- Tightens the tilt lock of a music stand by hand. A loose cross bar turns it.
- Datum: its seat on a disc spring, 12.5 mm outside and 6.2 mm bore, which presses with up to about 900 N.
- The M6 bolt reaches 6.2 mm past the datum. As the joint wears it reaches further, and 2 mm of that must be free.
- Bar: 5 mm diameter, plated. It slides right through, square to the bolt, and a 6.2 mm head at one end and a clip at the other must not pass.
- The desk's back lies 19.5 mm from the bolt's axis.
- Torque in use: about 1 N·m.
- Needed: 20,000 a year, for damp rooms.

It is a round steel slug with two crossing holes, cold headed, drilled across, then drilled and tapped, and zinc plated.

The diameter is 14 mm. After the 0.6 mm edge chamfer the seat is still 12.8 mm wide and covers the whole spring when that is pressed flat. It also stays well clear of the desk.

The bolt fills 6.2 mm of thread, about one diameter. The cross hole must lie beyond the bolt's tip, or the bar could not slide. Its centre is 11 mm from the seat, so the hole's near side is at 8.35 mm. The loose bar can lie against it, and the bolt can then come just over 2.1 mm further through before it touches. The hole is 5.3 mm, loose on the plated bar but too small for its head. With a length of 18 mm, more than 4 mm of steel remain beyond the hole. The thread runs right through.

The model, in CadQuery:

```python
"""Lever nut."""

import cadquery as cq

M6 = 6
LEVER_NUT_D, LEVER_NUT_L, LEVER_NUT_EDGE, HANDLE_AT, HANDLE_HOLE = 14, 18, 0.6, 11, 5.3

nut = (
    cq.Workplane("XY")
    .circle(LEVER_NUT_D / 2)
    .extrude(LEVER_NUT_L)
    .edges("%CIRCLE")
    .chamfer(LEVER_NUT_EDGE)
    .faces(">Z")
    .workplane()
    .hole(M6)
)
handle_hole = (
    cq.Workplane("YZ", origin=(0, 0, HANDLE_AT))
    .circle(HANDLE_HOLE / 2)
    .extrude(LEVER_NUT_D / 2, both=True)
)

result = nut.cut(handle_hole)
```
